A toy robot's driven wheel needs a rigid core between its hub and its soft tyre, 100,000 a year. Along the axle from the middle of the tread, outward positive, a driving hexagon 8 mm across flats runs from -13.7 to -9.2 and takes a 2.6 mm screw in its end; a fixed bearing tube, at most 14.6 across, also ends at -13.7, with gussets round it that reach -17, and it takes inward thrust. The tyre is 34 wide, with a bore moulded at 89 mm to be stretched by 2% and a 1.6 mm lip at its outer end; a conical disc, 86 across, stands at -7.2 on a hub of its own, at most 11.8 across, is clamped by the same screw, clocked by a 1.5 mm peg, 0.9 long and 4.2 from the axis, and its back runs from -1 at radius 14 to 13.8 at radius 43; a hand may push the rim inward with 50 N at radius 44.

The rim push is the hard case: 50 N x 44 mm = 2.2 N m, which has to reach the hub through a thin web. The web is 2 mm thick, with six ribs 6 mm deep behind it and six more in front that stay below the disc's cone. The rear ribs end at -15.2, clear of the gussets.

I mould it in ABS, parted at the inner flange. The tyre seat is 90.8 mm across and tapers to 90.1, which is the draft it needs to leave the mould. A flange of 92 mm at the inner end stops the tyre as it is pushed on from outside.

The hub has a hexagonal socket of 8.25 mm and ends at -13.5, so it meets the bearing after 0.2 mm of play. The screw passes through a 2.9 mm hole in the web and clamps disc and drum together. A small blind hole takes the disc's peg. Six 13 mm holes lie between the ribs.

CAD program (build123d, mm):

```python
"""Drum."""

import math
from build123d import *

WALL = 2
FINE_DRAFT = 0.6  # ribs, bosses, bores and notches
CLEARANCE = 2.9
WHEEL_WIDTH = 34
TYRE_LIP = 1.6
DRUM_R, DRUM_WALL, DRUM_TAPER, DRUM_FLANGE = 45.4, 2.2, 0.35, 1.2
DRUM_WEB = -9.2  # inner face of the spokes
DRUM_HUB_END, DRUM_HUB_R, DRUM_RIB = -13.5, 7, 6
DISC_R = 43
SLOTS = 6
DISC_PIN = (0, 4.2)  # it clocks the disc on the drum
HUB_HEX = 8
UP = Vector(0, 0, 1)
DOWN = Vector(0, 0, -1)


def outline(corners, plane=Plane.XY, inset=0):
    """A sketch through corners (u, v) or (u, v, radius), drawn in by inset."""
    with BuildSketch(plane) as sketch:
        Polygon(*[corner[:2] for corner in corners], align=None)
        for u, v, *radius in corners:
            if radius:
                fillet(sketch.vertices().sort_by_distance((u, v, 0))[0], radius[0])
        if inset:
            offset(amount=-inset, kind=Kind.INTERSECTION)
    return sketch.sketch


def oblong(u0, u1, v0, v1, plane=Plane.XY, radius=0):
    return outline([(u, v, radius) if radius else (u, v) for u, v in ((u0, v0), (u1, v0), (u1, v1), (u0, v1))], plane)


def level(z):
    return Plane.XY.offset(z)


def prism(sketch, height, draft=FINE_DRAFT):
    """The sketch pulled out by height, forward or back. Its walls lean in by draft, or out if that is negative."""
    solids = []
    for face in sketch.faces():
        way = face.normal_at() * math.copysign(1, height)
        solid = Solid.extrude(face, way * abs(height))
        walls = [wall for wall in solid.faces() if abs(wall.normal_at().dot(way)) < 0.5]
        solids.append(solid.draft(walls, Plane(face.center(), z_dir=way), draft) if draft else solid)
    return Part(solids)


def pin(start, way, d, length, draft=FINE_DRAFT, lead=0):
    """A round pin, boss or bore of diameter d at start, narrowing by draft; lead is the chamfer at its far end."""
    r, end = d / 2, d / 2 - length * math.tan(math.radians(draft))
    tip = [(end + lead * math.tan(math.radians(draft)), length - lead), (end - lead, length)] if lead else [(end, length)]
    return turned([(0, 0), (r, 0), *tip, (0, length)]).moved(Location(Plane(start, z_dir=way)))


def turned(corners, angle=360):
    """The outline (r, z, corner radius) revolved about z."""
    with BuildPart() as part:
        revolve(outline(corners, Plane.XZ), Axis.Z, angle)
    return part.part


def cut(*tools):
    add(list(tools), mode=Mode.SUBTRACT)


def hexagon(flats, plane=Plane.XY):
    with BuildSketch(plane) as sketch:
        RegularPolygon(flats / 2, 6, major_radius=False)
    return sketch.sketch


half, web_top = WHEEL_WIDTH / 2 - TYRE_LIP, DRUM_WEB + WALL
inner, flange = DRUM_R - DRUM_WALL, -WHEEL_WIDTH / 2
with BuildPart() as drum:
    add(turned([(0, DRUM_HUB_END), (DRUM_HUB_R, DRUM_HUB_END), (DRUM_HUB_R + 0.2, DRUM_WEB), (inner - 0.3, DRUM_WEB), (inner - 0.15, flange - DRUM_FLANGE),
                (DRUM_R + 0.6, flange - DRUM_FLANGE), (DRUM_R + 0.6, flange), (DRUM_R, flange), (DRUM_R - DRUM_TAPER, half), (DISC_R + 0.5, half),
                (inner - 0.3, web_top), (0, web_top)]))
    with BuildSketch(level(DRUM_WEB)):
        with PolarLocations(20, SLOTS, 30):
            Circle(6.5)
    extrude(amount=WALL, mode=Mode.SUBTRACT)
    with PolarLocations(0, SLOTS):
        add(prism(oblong(DRUM_HUB_R - 1, inner, -0.75, 0.75, level(DRUM_WEB)), -DRUM_RIB))
    cut(pin((0, 0, DRUM_HUB_END), DOWN, 2 * DRUM_HUB_R + 3, DRUM_RIB, 0))  # room for the bearing
    with BuildPart():
        with PolarLocations(0, SLOTS):
            add(prism(oblong(7, inner + 0.5, -0.8, 0.8, level(web_top)), 18))
        cut(turned([(0, -3.5), (14, -3.5), (inner + 1, 10), (inner + 1, 12), (0, 12)]))  # these ribs stay behind the disc
    cut(prism(hexagon(HUB_HEX + 0.25, level(DRUM_HUB_END)), DRUM_WEB - DRUM_HUB_END))
    cut(pin((0, 0, DRUM_WEB), UP, CLEARANCE, WALL, 0), pin((*DISC_PIN, web_top), DOWN, 1.7, 1.1, 0))

result = drum.part
```
